- Carries the right track's two wheels, one brush end, a drive pinion and a gear on a pool robot.
- Datum: x forward, y up from the floor, z outward from the middle plane.
- Tub wall: up to z 133. Its 10 mm bosses for 4.2 mm screws end at z 148.5 at (110, 35), (112, 100), (-117, 72.5), and at z 147 at (-117, 53).
- Wheels: hub bores 20.6 tapering outward to 20, z 158.3 to 188.2, at (146, 68) and (-177, 43.5). The front one is an open drum, 115 inside, from z 160.
- Bushes, 18 outside, 7 long under a keyed 23 mm flange: brush (171, 38), flange inward; pinion (103.7, 52.6), flange outward.
- Gear: bore 10.25, z 169 to 177, at (150.2, 35.3).
- Tub screws at (58.6, 83.4) and (72.2, 41.1) need a driver from outside.
- Track: inner edge z 159.5.
- Retainers: a disc on each axle's end, at z 188.5, keeps the wheel on. It has a hole for a 4.2 mm screw and, 6.5 mm to each side, 3.3 mm holes for pegs.
- Load: 85 N up on the rear wheel at z 177.
- Sandy pool water; 40,000 a year.

The rear wheel sets the structure: 85 N acts 60 mm behind the last screws and well outside the plate, so it bends and twists the tail. The plate is an ABS moulding with a 2.5 mm web and a rim 17 mm deep, and crossed ribs brace the tail between the rear axle and its screws.

Both axles are moulded on as hollow 20 mm stubs. At the root, 85 N x 19 mm on a wall of 2.5 mm gives about 3 MPa, so steel pins are not needed. The gear runs on a 10 mm pin, also moulded on. Its hollow is open toward the tub, and the core for it passes through the ring round the brush bush. At the thinnest it would leave only 0 to 0.7 mm of the ring's wall, too thin to mould, so the ring has a gap there, 10 mm wide at its open end.

Round the front axle a dish of 59 mm radius ends 1.5 mm short of the drum and keeps coarse grit from the gears. Ribs inside it hold the gear axes parallel.

Two sockets fit over tub bosses and locate the plate; the rear one has play lengthwise for moulding tolerance. All four screws go in from outside, and 9.5 mm holes give access to the tub's screws.

The part in CadQuery (millimetres):

```python
"""Right side plate."""

import math
import cadquery as cq

WALL = 2.5
PILOT = {2.9: 2.3, 3.5: 2.8, 4.2: 3.3}  # holes for thread-forming screws
CLEAR = {2.9: 3.2, 3.5: 3.8, 4.2: 4.5}
FRONT, REAR, BRUSH = (146, 68), (-177, 43.5), (171, 38)  # axes, as x and y
DRUM_IN = 160
STUB_D, STUB_IN, STUB_OUT, STUB_PEGS, STUB_PEG_D = 20, 158, 188.5, (-6.5, 6.5), 3
MODULE = 1.5
GEAR_IN = 169
GEAR_W = 8
RING_TEETH, HUB_TEETH, SMALL_TEETH, PINION_WAY = 74, 30, 14, 200
JOURNAL_D = 14
SEAT_IN = 147
BUSH_IN = 152
SEAT_OUT = 159
BRUSH_TABS = 16
BRUSH_PITCH = 15.5
BRUSH_HALF = BRUSH_TABS * BRUSH_PITCH / 2
PLATE_IN, PLATE_WEB, PLATE_OUT, DISC_R = 134, 148.5, 151, 59
PLATE = [(-208, 13, 30), (131, 13, 4), (131, 136, 10), (12, 122, 10), (-4, 95, 12), (-208, 71, 30)]
PLATE_PANEL = [(-88, 45, 3), (36, 66, 20), (80, 48, 3), (80, 98, 3), (-88, 77, 3)]
PLATE_BEAD = [(-152, 17, 6), (84, 17, 6), (84, 33, 6), (-152, 31, 6)]
PLATE_RIB = [(-140, 35), (-87, 43), (-87, 45.5), (-140, 37.5)]
PLATE_POCKET, POCKET_FLOOR = [(-130, 40, 3), (-92, 45.5, 3), (-92, 66, 3), (-130, 64, 3)], 146
KEEL_X, PLATE_BOSS_D = -117, 10  # the tub's rear bosses stand on an upright keel
PLATE_SCREWS = [(110, 35), (112, 100), (KEEL_X, 53), (KEEL_X, 72.5)]  # all are driven from outside
UNIT_AT, UNIT_TILT = (74.5, 108.5), 10
BOX_MOUNTS = [(-20, -22), (-14, -66)]


def tan(degrees):
    return math.tan(math.radians(degrees))


def polar(r, degrees, about=(0, 0)):
    return about[0] + r * math.cos(math.radians(degrees)), about[1] + r * math.sin(math.radians(degrees))


def bearing(a, b):
    """The direction from a to b, in degrees."""
    return math.degrees(math.atan2(b[1] - a[1], b[0] - a[0]))


def rect(x0, x1, y0, y1, r=0):
    return [(x0, y0, r), (x1, y0, r), (x1, y1, r), (x0, y1, r)]


def outline(corners, inset=0, z=0):
    """A closed line through corners (x, y, radius), moved in by inset."""
    if sum(a[0] * b[1] - b[0] * a[1] for a, b in zip(corners, corners[1:] + corners[:1])) < 0:
        corners = corners[::-1]
    points, ends = [cq.Vector(c[0], c[1], z) for c in corners], []
    for k, p in enumerate(points):
        a, b = (p - points[k - 1]).normalized(), (points[(k + 1) % len(points)] - p).normalized()
        turn = math.atan2(a.cross(b).z, a.dot(b))
        p = p + cq.Vector(0, 0, 1).cross(a + b) * (inset / (1 + a.dot(b)))
        r = max(corners[k][2] - math.copysign(1, turn) * inset, 0.3) if any(corners[k][2:]) else 0
        reach = r * math.tan(abs(turn) / 2)
        middle = p
        if r:
            middle = p + (b - a).normalized() * (r * (1 / math.cos(turn / 2) - 1))
        ends.append((p - a * reach, middle, p + b * reach, r))
    edges = []
    for here, after in zip(ends, ends[1:] + ends[:1]):
        if here[3]:
            edges.append(cq.Edge.makeThreePointArc(*here[:3]))
        edges.append(cq.Edge.makeLine(here[2], after[0]))
    return cq.Wire.assembleEdges(edges)


def pad(corners, z0, z1, draft=1, inset=0):
    """The outline at z0, carried to z1 and narrowing by the draft on the way (a negative draft widens it)."""
    base = outline(corners, inset, z0)
    if not draft:
        return cq.Workplane(obj=cq.Solid.extrudeLinear(base, [], cq.Vector(0, 0, z1 - z0)))
    end = outline(corners, inset + abs(z1 - z0) * tan(draft), z1)
    return cq.Workplane(obj=cq.Solid.makeLoft([base, end], True))


def post(d, at, z0, z1, draft=0):
    """A round boss or hole of diameter d at z0, narrowing by the draft toward z1."""
    height = abs(z1 - z0)
    start, way = cq.Vector(*at, z0), cq.Vector(0, 0, math.copysign(1, z1 - z0))
    if draft:
        return cq.Workplane(obj=cq.Solid.makeCone(d / 2, d / 2 - height * tan(draft), height, start, way))
    return cq.Workplane(obj=cq.Solid.makeCylinder(d / 2, height, start, way))


def pilot(screw_size, at, mouth, end):
    """The cored hole for a thread-forming screw."""
    return post(PILOT[screw_size] + 0.1, at, mouth, end, 0.55)


def turned(profile, at=(0, 0)):
    """A profile of (radius, z) turned about an axis along z."""
    return cq.Workplane("XZ", origin=(*at, 0)).polyline(profile).close().revolve(360, (0, 0, 0), (0, 1, 0))


def group(*parts):
    """Several bodies on one stack, to be joined or cut together."""
    return cq.Workplane().newObject([shape for part in parts for shape in part.vals()])


HUB_REACH, BRUSH_REACH = MODULE * (HUB_TEETH + SMALL_TEETH) / 2, math.dist(FRONT, BRUSH)
BRUSH_IDLER = polar(HUB_REACH, bearing(FRONT, BRUSH) - math.degrees(math.acos(
    (HUB_REACH ** 2 + BRUSH_REACH ** 2 - (MODULE * SMALL_TEETH) ** 2) / (2 * HUB_REACH * BRUSH_REACH))), FRONT)
PINION = polar(MODULE * (RING_TEETH - SMALL_TEETH) / 2, PINION_WAY, FRONT)
MOUNTS = [polar(w, UNIT_TILT + 90, polar(u, UNIT_TILT, UNIT_AT)) for u, w in BOX_MOUNTS]


def boss_end(at):
    """Where the tub's boss for a side plate ends; one of them stands in the plate's pocket."""
    return PLATE_WEB - 1.5 * (at == PLATE_SCREWS[2])


def bush_key(r, play=0):
    """The key under a bush's flange, which keeps it from turning in a seat of that radius."""
    return pad(rect(r - 1, r + 1.1 + play, -1.2 - play, 1.2 + play), SEAT_OUT, SEAT_OUT - 2.5 - play, 0)


def plate_hollows():
    """The cores of the stub axles and of the idler gear's pin."""
    stub = [
        (0, 120), (11.8, 120), (11.4, STUB_IN - WALL), (7.6, STUB_IN - WALL), (7.3, STUB_OUT - WALL),
        (4.2, STUB_OUT - WALL), (4, STUB_OUT - 15), (0, STUB_OUT - 15),
    ]
    pin = [(0, 120), (5.5, 120), (4.9, GEAR_IN - 3), (2.3, GEAR_IN - 3), (2.1, GEAR_IN + GEAR_W - 2.5), (0, GEAR_IN + GEAR_W - 2.5)]
    return group(turned(stub, FRONT), turned(stub, REAR), turned(pin, BRUSH_IDLER))


def plate_pocket():
    """The pocket over the rear screw, round its boss."""
    at = PLATE_SCREWS[2]
    return pad(PLATE_POCKET, POCKET_FLOOR, PLATE_OUT + 0.5, -3).cut(post(16, at, POCKET_FLOOR, boss_end(at) + WALL, 2))


def web(a, b, z0, z1):
    """A straight rib from a to b."""
    rib = pad(rect(0, math.dist(a, b), -1.05, 1.05), z0, z1, 0.6)
    return rib.rotate((0, 0, 0), (0, 0, 1), bearing(a, b)).translate((*a, 0))


plate = pad(PLATE, PLATE_OUT, PLATE_IN, -1).faces(">Z").edges().fillet(2.2)
plate = plate.union(group(
    pad(PLATE_PANEL, PLATE_OUT + 3, PLATE_OUT - 0.5, -30, 1.5),
    pad(PLATE_BEAD, PLATE_OUT + 3.5, PLATE_OUT - 0.5, -40, 3),
))
plate = plate.cut(group(
    pad(PLATE, PLATE_WEB, PLATE_IN - 1, -1, WALL),
    pad(PLATE_PANEL, PLATE_OUT + 0.5, PLATE_WEB - 0.5, -30, 2.7),
    pad(PLATE_BEAD, PLATE_OUT + 1, PLATE_WEB - 0.5, -40, 4.2),
))


# a lattice keeps the tail from twisting between the rear axle and its screws
def ends(x):
    return [(x, PLATE[0][1] + 1.2), (x, PLATE[5][1] - 1.2 + (x - PLATE[5][0]) * tan(bearing(PLATE[5], PLATE[4])))]


aft, middle, fore = ends(REAR[0] + 12), ends(KEEL_X - 10), ends(KEEL_X + 10)
bars = [middle, fore, (aft[0], middle[1]), (aft[1], middle[0]), (REAR, aft[0]), (REAR, aft[1]), (REAR, (PLATE[0][0] + 1.2, REAR[1]))]
inside = pad(PLATE, PLATE_OUT - 1, PLATE_IN, 0, 0.8).union(pad(PLATE_BEAD, PLATE_OUT + 2, PLATE_WEB, -40, 3.7))
plate = plate.union(group(*(web(a, b, PLATE_OUT + 2, PLATE_IN + 0.6).intersect(inside) for a, b in bars)))
plate = plate.union(group(
    post(28, REAR, PLATE_WEB + 1, PLATE_IN + 0.6, 0.6),
    pad(PLATE_POCKET, POCKET_FLOOR - WALL, PLATE_WEB + 1, -3, -WALL),
))
plate = plate.cut(plate_pocket())
plate = plate.union(pad(PLATE_RIB, PLATE_OUT - 0.5, PLATE_OUT + 2.8))

# the dish that closes the wheel, and the brush's support with its stay
plate = plate.union(turned([
    (0, PLATE_WEB), (DISC_R - 1.5, PLATE_WEB), (DISC_R, PLATE_WEB + 1.5), (DISC_R - 0.2, DRUM_IN - 1.5),
    (DISC_R - 2.3, DRUM_IN - 1.5), (DISC_R - 2.6, PLATE_OUT), (0, PLATE_OUT),
], FRONT))
ring = turned([(15.2, PLATE_WEB + 1), (17.8, PLATE_WEB + 1), (17.4, BRUSH_HALF + 5), (15.6, BRUSH_HALF + 5)], BRUSH)
# a gap where the core of the idler gear's pin would leave only a skin of the ring
gap = pad(rect(10, 20, -5, 5), BRUSH_HALF + 4, PLATE_WEB + 2)
ring = ring.cut(gap.rotate((0, 0, 0), (0, 0, 1), bearing(BRUSH, BRUSH_IDLER)).translate((*BRUSH, 0)))
plate = plate.union(ring)
plate = plate.union(pad([(BRUSH[0], BRUSH[1] + 16.5), (BRUSH[0] + 2.8, BRUSH[1] + 16.5), (163.8, 93), (161, 93)], PLATE_WEB + 1, PLATE_IN))
plate = plate.union(pad(rect(PLATE[1][0] - 1.5, PLATE[1][0] + 0.7, PLATE[1][1] + 3, 2 * FRONT[1] - PLATE[1][1]), PLATE_WEB + 1, PLATE_IN))

# stub axles, and ribs in the dish that keep the gears' axes parallel
for at in (FRONT, REAR):
    plate = plate.union(turned([
        (0, PLATE_WEB + 1), (14.2, PLATE_WEB + 1), (14, STUB_IN), (STUB_D / 2 + 0.15, STUB_IN),
        (STUB_D / 2 - 0.15, STUB_OUT - 0.5), (STUB_D / 2 - 0.65, STUB_OUT), (0, STUB_OUT),
    ], at))
    plate = plate.union(group(*(post(STUB_PEG_D, (at[0] + x, at[1]), STUB_OUT - 1, STUB_OUT + 2, 1) for x in STUB_PEGS)))
foot, top = PLATE_OUT - 0.5, GEAR_IN - 1.5
ribs = [
    web(polar(12.5, way, FRONT), polar(DISC_R - 1.5, way, FRONT), foot, top)
    for way in (0, 50, 100, 165, 240, bearing(FRONT, BRUSH), bearing(FRONT, BRUSH_IDLER))
]
room = turned([
    (0, foot), (DISC_R, foot), (DISC_R, STUB_IN - 0.5), (DISC_R - 3, STUB_IN - 0.5),
    (DISC_R - 12, top), (22, top), (15, STUB_IN - 0.5), (0, STUB_IN - 0.5),
], FRONT)
plate = plate.union(group(
    *(rib.intersect(room) for rib in ribs),
    turned([(29.9, foot), (32.1, foot), (31.9, top), (30.1, top)], FRONT),
))
plate = plate.cut(group(
    post(JOURNAL_D + 11, PINION, PLATE_OUT + 4, GEAR_IN, -1),
    post(JOURNAL_D + 6, BRUSH, SEAT_OUT - 0.5, GEAR_IN, -1),
))
plate = plate.union(turned([
    (0, PLATE_WEB + 1), (7.6, PLATE_WEB + 1), (7.3, GEAR_IN - 0.3), (5, GEAR_IN - 0.3),
    (4.9, GEAR_IN + GEAR_W - 0.8), (4.4, GEAR_IN + GEAR_W - 0.3), (0, GEAR_IN + GEAR_W - 0.3),
], BRUSH_IDLER))

# bush seats
r = JOURNAL_D / 2 + 2
seat = turned([
    (0, SEAT_IN), (r - 1.4, SEAT_IN), (r - 1.3, BUSH_IN - 0.3), (r, BUSH_IN - 0.3),
    (r, SEAT_OUT - 0.5), (r + 0.5, SEAT_OUT), (0, SEAT_OUT),
]).union(bush_key(r, 0.2))
plate = plate.union(group(*(post(2 * r + 5, at, SEAT_IN, SEAT_OUT, 0.75) for at in (BRUSH, PINION))))
plate = plate.cut(group(
    # the brush's bushes have their flanges toward the brush
    seat.rotate((0, 0, 0), (1, 0, 0), 180).translate((*BRUSH, SEAT_IN + SEAT_OUT)),
    seat.translate((*PINION, 0)),
))
plate = plate.cut(plate_hollows())

# two sockets locate the plate on the tub's bosses, the rear one with play lengthwise; a driver reaches the motor unit's screws
plate = plate.union(post(PLATE_BOSS_D + 4.4, PLATE_SCREWS[0], PLATE_WEB + 1, PLATE_WEB - 4, 1))
for (x, y), play in ((PLATE_SCREWS[0], 0), (PLATE_SCREWS[2], 0.5)):
    half, end = PLATE_BOSS_D / 2 + 0.08, boss_end((x, y))
    plate = plate.cut(pad(rect(x - half - play, x + half + play, y - half, y + half, half - 0.1), end, end - 4.5, -2))
plate = plate.cut(group(
    *(post(CLEAR[4.2] + 0.5 * (x < 0), (x, y), POCKET_FLOOR, PLATE_OUT) for x, y in PLATE_SCREWS),
    *(post(9.5, at, PLATE_WEB, PLATE_OUT + 4) for at in MOUNTS),
))
plate = plate.cut(group(*(pilot(4.2, at, STUB_OUT, STUB_OUT - 16) for at in (FRONT, REAR))))

result = plate
```
